- Goes under a pair of M8 screw heads or nuts where a wire feeder is hung on a plastic insulating block.
- The two screws are 28 mm apart. Each runs in a steel sleeve, 14 mm outside and 8.5 mm inside, whose end is flush with the block.
- Each screw clamps with about 16 kN. This must go into the sleeves, not the plastic, and the pair must act together.
- The block reaches 14 mm past each screw's centre, sideways and endways.
- On the block's face, metal at the other electrical potential begins 53 mm from the line of the two screws. Keep at least 35 mm of that face free between them.
- Workshop air with dust.
- Two per robot, 600 a year.

Two loose washers would sit on the sleeves, but each could turn with its nut and nothing would tie the pair. One plate across both sleeves cannot turn, and it makes the two screws share a sideways load.

It is 48 × 22 mm, laser-cut from 3 mm mild steel, with 9 mm holes for M8. The ends reach 10 mm past the screw centres and the sides 11 mm, so it covers the 14 mm sleeves fully and stays on the block. From its edge to the metal at the other potential, 53 − 11 = 42 mm remain.

A nut presses harder than a screw head: its bearing face can be as small as 11.6 mm across, which leaves 42 mm² round the 9 mm hole, and 16 kN on that is about 380 MPa. Mild steel bears about 490 MPa under a head or nut, so harder plate is not needed. Corners have a 4 mm radius, edges are tumbled, and zinc keeps off rust.

CAD program (build123d, mm):

```python
"""Insulator plate."""

import math
from collections import namedtuple
from build123d import *

PEDESTAL_H = 700
ARM_L = 590
ELBOW_RISE = 120
CLEAR = {3: 3.4, 4: 4.5, 5: 5.5, 6: 6.6, 8: 9, 10: 11, 16: 18}
PEDESTAL_TOP_T = 19
PEDESTAL_BOX = (-168, 374, -179, 179)
PEDESTAL_WALL, PEDESTAL_BEND = 6, 8
PEDESTAL_FOOT, PEDESTAL_FOOT_T = (-180, 386, -235, 235), 15
ANCHOR_D, ANCHOR_EDGE = 18, 27
FLOOR_REBATE = (292, 108)
FLOOR_T = 3
FLOOR_PCD = 300
FLOOR_SCREW_SPREAD = 15
NAME_PLATE = (96, 58, 1)
LOAD_PLATES, LOAD_PLATE_T = {"J2": (22, 35), "J3": (18, 38)}, 4  # width and half angle of the hard plates that spread the carrier screws' load on the casting
ELBOW_FAR_Y = 61
TUBE_SPIGOT = 66
BULKHEAD_T = 2
BULKHEAD_PCD = 58
Servo = namedtuple("Servo", "side flange pilot pcd screw shaft shaft_l stator brake encoder key grams")
SERVOS = {1500: Servo(100, 10, 80, 115, 6, 19, 40, 94, 28, 24, 6, 5400), 750: Servo(80, 8, 70, 90, 5, 19, 35, 88, 32, 26, 6, 3100), 650: Servo(80, 8, 70, 90, 5, 14, 35, 70, 26, 22, 5, 2700),
          200: Servo(60, 7, 50, 70, 4, 11, 27, 56, 26, 23, 0, 1300), 100: Servo(38, 6, 30, 45, 3, 8, 27, 42, 20, 16, 0, 550)}
MOTORS = {"J1": 750, "J2": 1500, "J3": 650, "J4": 200, "J5": 100, "J6": 100}
Cycloid = namedtuple("Cycloid", "flange body top seat length carrier pcd count screw carrier_pcd carrier_screw spread clock bore")
CYCLOIDS = {"J1": Cycloid(222, 182, 36, 60, 68, 150, 204, 8, 10, 122, 10, 20, 0, 75), "J2": Cycloid(183, 152, 16, 35, 69.5, 140, 168, 16, 8, 90, 10, 22, 20, 30),
            "J3": Cycloid(133, 113, 17, 35, 62, 94, 123, 16, 5, 72, 8, 24, 90, 25)}
BELTS = {"J4": (40, 60, 87, 54.66), "J5": (20, 24, 116, 140.99)}
J4_MOTOR_X = 131
J4_MOTOR_Z = ELBOW_RISE - BELTS["J4"][3]
J4_BRACKET_T, J4_BRACKET_SCREWS = 4, [(114, 17), (114, 118.5)]
J5_PLATE = (-37, 37, -22, 22, 12)
J5_PLATE_T = 4
J5_PLATE_PITCH = 58
SENSOR_NOSE_PCD = 36
TORCH_LEAN = 15
CLAMP_REACH = 60
CLAMP_SCREWS = [(-35, -13), (-35, 13)]
FEEDER_SIDE = -35
INSULATOR, INSULATOR_T, FEEDER_BRACKET_T, FEEDER_BEND = (-88, -32, 44, 137, 6), 15, 6, 10
INSULATOR_SLEEVE, INSULATOR_PLATE, INSULATOR_PLATE_T = (8.5, 14), (-24, 24, -11, 11, 4), 3
INSULATOR_X, INSULATOR_PITCH, INSULATOR_ROWS = (INSULATOR[0] + INSULATOR[1]) / 2, 28, (58, 123)
FEEDER_FOOT_SCREWS = [(u, y) for u in (-76, -50) for y in (-22, 28)]
FEEDER_LEG_SCREWS, FEEDER_SCREWS = ([(INSULATOR_X + side * INSULATOR_PITCH / 2, z) for side in (-1, 1)] for z in INSULATOR_ROWS)
CUT = Mode.SUBTRACT


def spot(axis, at, u, v):
    """The point at a station of an axis; u and v are the other two coordinates in their order."""
    return Vector({"X": (at, u, v), "Y": (u, at, v), "Z": (u, v, at)}[axis[-1]])


def polar(r, angle, centre=(0, 0)):
    return centre[0] + r * math.cos(math.radians(angle)), centre[1] + r * math.sin(math.radians(angle))


def ring(pcd, count, start=0, centre=(0, 0)):
    return [polar(pcd / 2, start + 360 * k / count, centre) for k in range(count)]


def grid(us, vs):
    return [(u, v) for u in us for v in vs]


def oblong(u0, u1, v0, v1, r=0):
    return [(u0, v0, r), (u1, v0, r), (u1, v1, r), (u0, v1, r)]


def square(side, r=0, centre=(0, 0)):
    return oblong(centre[0] - side / 2, centre[0] + side / 2, centre[1] - side / 2, centre[1] + side / 2, r)


def bends(corners):
    """Each corner with the ways in and out, its turn (left is positive) and its radius."""
    points = [Vector(*c[:2]) for c in corners]
    for k, p in enumerate(points):
        a, b = (p - points[k - 1]).normalized(), (points[(k + 1) % len(points)] - p).normalized()
        yield p, a, b, math.atan2(a.cross(b).Z, a.dot(b)), corners[k][2] if len(corners[k]) > 2 else 0


def inset(corners, by):
    """The outline that runs parallel inside this one."""
    hand = math.copysign(1, sum(bend[3] for bend in bends(corners)))
    moved = []
    for p, a, b, turn, r in bends(corners):
        q = p + Vector(0, 0, hand).cross((a + b).normalized()) * (by / math.cos(turn / 2))
        moved.append((q.X, q.Y, r and max(r - by * math.copysign(1, turn * hand), 0.3)))
    return moved


def arcs(corners):
    """Start, middle and end of each corner's arc."""
    for p, a, b, turn, r in bends(corners):
        reach = r * math.tan(abs(turn) / 2)
        yield p - a * reach, p + (b - a).normalized() * (r / math.cos(turn / 2) - r) if r else p, p + b * reach


def outline(corners, place):
    rounds, edges = [[place(p.X, p.Y) for p in arc] for arc in arcs(corners)], []
    for (start, middle, end), following in zip(rounds, rounds[1:] + rounds[:1]):
        if (end - start).length > 1e-6:
            edges.append(Edge.make_three_point_arc(start, middle, end))
        if (following[0] - end).length > 1e-6:
            edges.append(Edge.make_line(end, following[0]))
    return Wire(edges)


def sketch(axis, at, corners):
    return Face(outline(corners, lambda u, v: spot(axis, at, u, v)))


def drilled(places, d, depth):
    with Locations(*places):
        Cylinder(d / 2, depth, align=(Align.CENTER, Align.CENTER, Align.MAX), mode=CUT)


def sector(middle, width, half, r):
    """A stretch of a ring about the origin, to both sides of +u."""
    inner, outer, slope = middle - width / 2, middle + width / 2, math.radians(half)
    crown = [(radius / math.cos(slope), 0, radius - (r + 0.5) / math.tan(slope)) for radius in (inner, outer)]
    return [(*polar(inner, -half), r), (*polar(outer, -half), r), crown[1], (*polar(outer, half), r), (*polar(inner, half), r), crown[0]]


def slot(centre, length, width):
    """A slot that runs along v."""
    return oblong(centre[0] - width / 2, centre[0] + width / 2, centre[1] - length / 2, centre[1] + length / 2, width / 2)


def turn_by(corners, angle, centre=(0, 0)):
    return [(*polar(math.hypot(u, v), angle + math.degrees(math.atan2(v, u)), centre), *r) for u, v, *r in corners]


Panel = namedtuple("Panel", "corners holes cuts", defaults=((), ()))
Flap = namedtuple("Flap", "at heading width angle panel")
Sheet = namedtuple("Sheet", "thickness panel flaps radius", defaults=((), 0))


def flap_place(sheet, flap):
    """The underside of a flap, where its bend ends."""
    reach = sheet.radius + sheet.thickness
    return Pos(*flap.at, reach) * Rot(0, 0, flap.heading) * Rot(0, -flap.angle, 0) * Pos(0, 0, -reach)


def holes(d, points):
    return [(*p, d) for p in points]


def corners_of(pitch, centre=(0, 0)):
    return [c[:2] for c in square(pitch, 0, centre)]


def motor_ring(joint, centre=(0, 0)):
    return ring(SERVOS[MOTORS[joint]].pcd, 4, 45, centre)


PLATE_SCREWS, LID_SCREWS = grid((-74, 74), (14, 67)), grid((-74, 74), (86, 120))
SOCKETS = {"motor": (-36, 43, 50), "signal": (46, 54, 30), "feeder": (16, 30, 16), "gas": (11, 64, 12)}  # y, z, barrel
MOTOR_FLANGE_PITCH = 49.2
SOCKET_SCREWS = corners_of(MOTOR_FLANGE_PITCH, SOCKETS["motor"][:2])
EARTH_AT = (54, 23)
FLOOR_SCREWS = [p for side in (-1, 1) for p in ring(FLOOR_PCD, 4, 45 + side * FLOOR_SCREW_SPREAD)]
BOARD_Z = 97
BOARD_HOLES = grid((-53, 53), (-14, 14))
HUBS = {"J2": (0, 0), "J3": (0, ARM_L)}
BULKHEAD_SCREWS = ring(BULKHEAD_PCD, 2)
BRACKET_HOLES, STRIP_HOLES = grid((-14,), (-12, 12)), [(0, 0), (11, 0)]
NAME_PLATE_HOLES = grid((6 - NAME_PLATE[0] / 2, NAME_PLATE[0] / 2 - 6), (6 - NAME_PLATE[1] / 2, NAME_PLATE[1] / 2 - 6))


def load_plate(joint):
    unit = CYCLOIDS[joint]
    screws = [polar(unit.carrier_pcd / 2, turn) for turn in (-unit.spread, 0, unit.spread)]
    return Sheet(LOAD_PLATE_T, Panel(sector(unit.carrier_pcd / 2, *LOAD_PLATES[joint], 5), holes(CLEAR[unit.carrier_screw], screws)))


WALL_H = PEDESTAL_H - PEDESTAL_TOP_T - PEDESTAL_FOOT_T
WALL_LONG, WALL_SHORT = (PEDESTAL_BOX[1] - PEDESTAL_BOX[0] - PEDESTAL_BEND - PEDESTAL_WALL, PEDESTAL_BOX[3] - PEDESTAL_BOX[2] - PEDESTAL_BEND - 2 * PEDESTAL_WALL)
J4_FOLD = ELBOW_FAR_Y - J4_BRACKET_T
J4_FOOT_SLOTS = [(J4_MOTOR_X - J4_BRACKET_T - x, J4_MOTOR_Z - z) for x, z in J4_BRACKET_SCREWS]
FEEDER_FOLD = FEEDER_SIDE - INSULATOR_T + FEEDER_BEND
SHEETS = {
    "pedestal wall": Sheet(PEDESTAL_WALL, Panel(oblong(0, WALL_LONG, -WALL_H / 2, WALL_H / 2)), [Flap((WALL_LONG, 0), 0, WALL_H, 90, Panel(oblong(0, WALL_SHORT, -WALL_H / 2, WALL_H / 2)))], PEDESTAL_BEND),
    "pedestal foot": Sheet(PEDESTAL_FOOT_T, Panel(oblong(*PEDESTAL_FOOT, 10), holes(ANCHOR_D, [c[:2] for c in inset(oblong(*PEDESTAL_FOOT), ANCHOR_EDGE)]), [inset(oblong(*PEDESTAL_BOX, 70), 40)])),
    "base floor": Sheet(FLOOR_T, Panel(inset(square(*FLOOR_REBATE), 0.5), holes(CLEAR[4], FLOOR_SCREWS))),
    "connector plate": Sheet(3, Panel(oblong(-81, 81, 5, 76, 3), holes(CLEAR[5], PLATE_SCREWS) + [(y, z, d + 0.5) for y, z, d in SOCKETS.values()] + holes(5, [EARTH_AT]) + holes(4, SOCKET_SCREWS))),
    "battery lid": Sheet(3, Panel(oblong(-81, 81, 76.5, 129, 3), holes(CLEAR[5], LID_SCREWS) + holes(CLEAR[3], [(u, BOARD_Z + v) for u, v in BOARD_HOLES]))),
    "name plate": Sheet(NAME_PLATE[2], Panel(oblong(-NAME_PLATE[0] / 2, NAME_PLATE[0] / 2, -NAME_PLATE[1] / 2, NAME_PLATE[1] / 2, 3), holes(CLEAR[3], NAME_PLATE_HOLES))),
    "harness bracket": Sheet(2, Panel([(-22, -20, 4), (0, -20), (0, 20), (-22, 20, 4)], holes(CLEAR[5], BRACKET_HOLES)),
                             [Flap((0, 0), 0, 40, 90, Panel([(0, -20), (60, -20, 4), (60, 20, 4), (0, 20)], (), [oblong(42, 54, v - 3, v + 3, 1) for v in (-10, 10)]))], 2),
    "tie strip": Sheet(2, Panel([(-7, -8, 3), (150, -8), (150, -12, 2), (156, -12, 2), (156, 12, 2), (150, 12, 2), (150, 8), (-7, 8, 3)], holes(CLEAR[4], STRIP_HOLES))),
    **{f"{joint} load plate": load_plate(joint) for joint in HUBS},
    "J4 motor bracket": Sheet(J4_BRACKET_T, Panel([(-33, 33, 4), (-33, -36), (33, -36), (33, -33, 2), (J4_FOLD, -33), (J4_FOLD, 33)], holes(4, motor_ring("J4")) + [(0, 0, SERVOS[200].pilot + 0.3)]),
                              [Flap((J4_FOLD, 0), 0, 66, 90, Panel([(0, -33), (5, -33, 2), (5, -59.5, 3), (25, -59.5, 3), (25, 55, 3), (5, 55, 3), (5, 33, 2), (0, 33)], (), [slot(p, 6.5, CLEAR[4]) for p in J4_FOOT_SLOTS])),
                               Flap((0, -36), -90, 12, 90, Panel([(0, -6), (46, -6), (46, -10, 2), (58, -10, 2), (58, 10, 2), (46, 10, 2), (46, 6), (0, 6)]))], J4_BRACKET_T),
    "J5 motor plate": Sheet(J5_PLATE_T, Panel(oblong(*J5_PLATE), holes(3, motor_ring("J5")) + [(0, 0, SERVOS[100].pilot + 0.3)], [turn_by(slot((0, side * J5_PLATE_PITCH / 2), 7, CLEAR[4]), 90) for side in (-1, 1)])),
    "fork bulkhead": Sheet(BULKHEAD_T, Panel(square(TUBE_SPIGOT - 0.6, TUBE_SPIGOT / 2 - 0.3), [(0, 0, 16.3)] + holes(CLEAR[3], BULKHEAD_SCREWS))),
    "feeder bracket": Sheet(FEEDER_BRACKET_T, Panel([(-90, FEEDER_FOLD), (-36, FEEDER_FOLD), (-36, 42, 5), (-90, 42, 5)], holes(CLEAR[6], FEEDER_FOOT_SCREWS)),
                            [Flap((-63, FEEDER_FOLD), -90, 54, 90, Panel([(0, -27), (54, -27, 6), (54, 27, 6), (0, 27)], holes(CLEAR[8], [(w - FEEDER_BRACKET_T - FEEDER_BEND, u + 63) for u, w in FEEDER_LEG_SCREWS])))],
                            FEEDER_BEND),
    "feeder insulator": Sheet(INSULATOR_T, Panel(oblong(*INSULATOR), holes(INSULATOR_SLEEVE[1], FEEDER_LEG_SCREWS + FEEDER_SCREWS))),
    "insulator plate": Sheet(INSULATOR_PLATE_T, Panel(oblong(*INSULATOR_PLATE), holes(CLEAR[8], ring(INSULATOR_PITCH, 2)))),
    "torch bracket": Sheet(5, Panel([(-27, -27, 26), (36, -27), (36, 27), (-27, 27, 26)], holes(CLEAR[5], ring(SENSOR_NOSE_PCD, 4, 45)) + holes(4, ring(SENSOR_NOSE_PCD, 2))),
                           [Flap((36, 0), 0, 54, TORCH_LEAN, Panel([(0, -27), (35, -27, 4), (35, 27, 4), (0, 27)], holes(CLEAR[6], [(CLAMP_REACH + u, v) for u, v in CLAMP_SCREWS])))], 5),
}
sheet = SHEETS["insulator plate"]

with BuildPart() as part:
    for place, panel in [(Location(), sheet.panel)] + [(flap_place(sheet, flap), flap.panel) for flap in sheet.flaps]:
        up = Plane(place).z_dir
        extrude(place * sketch("Z", 0, panel.corners), sheet.thickness, dir=up)
        for cut in panel.cuts:
            extrude(place * sketch("Z", 0, cut), sheet.thickness, dir=up, mode=CUT)
        for u, v, d in panel.holes:
            drilled([place * Pos(u, v, sheet.thickness)], d, sheet.thickness)
    for flap in sheet.flaps:
        hinge = Pos(*flap.at) * Rot(0, 0, flap.heading)
        revolve(hinge * sketch("X", 0, oblong(-flap.width / 2, flap.width / 2, 0, sheet.thickness)), Axis((0, 0, sheet.radius + sheet.thickness), (0, -1, 0)).located(hinge), flap.angle)

result = part.part
```
